- Carries the free ends of two feed screws in a catheter drive, and stops a carriage that overruns.
- Datum: base plate surface, midway between the screws.
- Screw axes at y ±32, z 14. Each ends in a 6 mm journal in a 6 × 17 × 6 ball bearing, fitted from the carriage side. The journal must be free to slide 1 mm each way.
- The base has 3 mm dowels at y ±43 and takes M4 screws from below at y ±12, on a line 3 mm nearer the carriage.
- A 20 mm rubber buffer with an M6 stud, 10 long, sits at y −11, z 36, facing the carriage. It passes on up to 230 N.
- An M8 inductive switch, held by two nuts, sits at y 11, z 36.
- A cable loop comes as near as y 49.5, on the switch's side.
- 10 needed a year.

The two bearing seats must line up with the far ends of the screws, so both are bored in one milled block of 6061, held to 0.05 mm in position. Each seat is 16.98 mm across and 6 mm deep: a light press holds the outer ring, while the journal slides in the inner one. A 14 mm hole runs on through the block for the screw's end and leaves a 1.5 mm shoulder behind the ring.

The block is 12 mm thick and 28 mm high over the bearings. Only the middle 46 mm rise to z 46, to carry buffer and switch. The buffer's 230 N at z 36 tip the block about its edge, 6 mm from the screws: 230 × 36 / 6 = 1380 N, or 690 N for each M4 screw in its 11 mm thread.

Above each dowel a 2.5 mm hole runs to the top, so a punch can drive the dowel out.

CAD program (FreeCAD, mm):

```python
"""Nose block."""

import FreeCAD as App
import Part
from FreeCAD import Vector

SCREW_Y, SCREW_Z = 32, 14
SCREW_SIDES = (SCREW_Y, -SCREW_Y)
FEED_BEARING = (6, 17, 6)  # ball bearing 606: bore, outside diameter, width
END_HALF, END_LOW, END_HIGH, END_CREST = 47, 28, 46, 23
NOSE_BLOCK_T = 12
END_SCREW_Y, END_PIN_X, END_PIN_Y, PUNCH_D, LIP_D = 12, 3, 43, 2.5, 14
STOP_Y = 11
STOP_Z = 36
BUFFER_THREAD = 6
SENSOR_D = 8
PITCH = {1.6: 0.35, 2: 0.4, 3: 0.5, 4: 0.7, 6: 1}
LEAD_IN, SLIP = 0.3, 0.05  # chamfer; a dowel's hole over size
NOSE_PRESS = 0.02
DOWN = Vector(0, 0, -1)
FORE = Vector(-1, 0, 0)
AFT = Vector(1, 0, 0)


def bore(shape, way, point, d, depth, lead_in=0):
    """Bores into the face that looks the given way."""
    inward = way * -1
    shape = shape.cut(Part.makeCylinder(d / 2, depth, Vector(*point), inward))
    if lead_in:
        shape = shape.cut(Part.makeCone(d / 2 + lead_in, d / 2, lead_in, Vector(*point), inward))
    return shape


def tapped(shape, way, point, d, depth):
    """A blind thread with its core hole three pitches deeper."""
    shape = bore(shape, way, point, d, depth)
    return bore(shape, way, point, d - PITCH[d], depth + 3 * PITCH[d])


def rounded(shape, corners, radius):
    """Rounds the edges along x that pass through the corners (y, z)."""
    edges = [
        e
        for e in shape.Edges
        if e.BoundBox.XLength > 1
        and any(abs(e.CenterOfMass.y - y) < 0.01 and abs(e.CenterOfMass.z - z) < 0.01 for y, z in corners)
        and e.BoundBox.YLength < 0.01
        and e.BoundBox.ZLength < 0.01
    ]
    return shape.makeFillet(radius, edges)


def end_block(thickness):
    """A block across the base that stands on two screws and two dowels."""
    corners = [(END_HALF, 0), (END_HALF, END_LOW), (END_CREST, END_LOW), (END_CREST, END_HIGH)]
    corners += [(-y, z) for y, z in corners[::-1]]
    points = [Vector(0, y, z) for y, z in corners]
    block = Part.Face(Part.makePolygon(points + points[:1])).extrude(Vector(thickness, 0, 0))
    block = rounded(block, [(s * END_HALF, END_LOW) for s in (-1, 1)], 3)
    block = rounded(block, [(s * END_CREST, z) for s in (-1, 1) for z in (END_LOW, END_HIGH)], 6)
    for s in (-1, 1):
        block = tapped(block, DOWN, (thickness / 2, s * END_SCREW_Y, 0), 4, 11)
    for s in (-1, 1):
        pin = (END_PIN_X, s * END_PIN_Y, 0)
        block = bore(block, DOWN, pin, 3 + SLIP, 5, LEAD_IN)
        block = bore(block, DOWN, pin, PUNCH_D, END_LOW)  # a punch drives the dowel out again
    block = bore(block, FORE, (0, -STOP_Y, STOP_Z), BUFFER_THREAD, thickness)
    block = bore(block, FORE, (0, STOP_Y, STOP_Z), SENSOR_D + 0.2, thickness)
    return block


block = end_block(NOSE_BLOCK_T)
for y in SCREW_SIDES:
    seat = (NOSE_BLOCK_T, y, SCREW_Z)
    block = bore(block, AFT, seat, LIP_D, NOSE_BLOCK_T)
    block = bore(block, AFT, seat, FEED_BEARING[1] - NOSE_PRESS, FEED_BEARING[2], LEAD_IN)

result = block.removeSplitter()
Part.show(result)
```
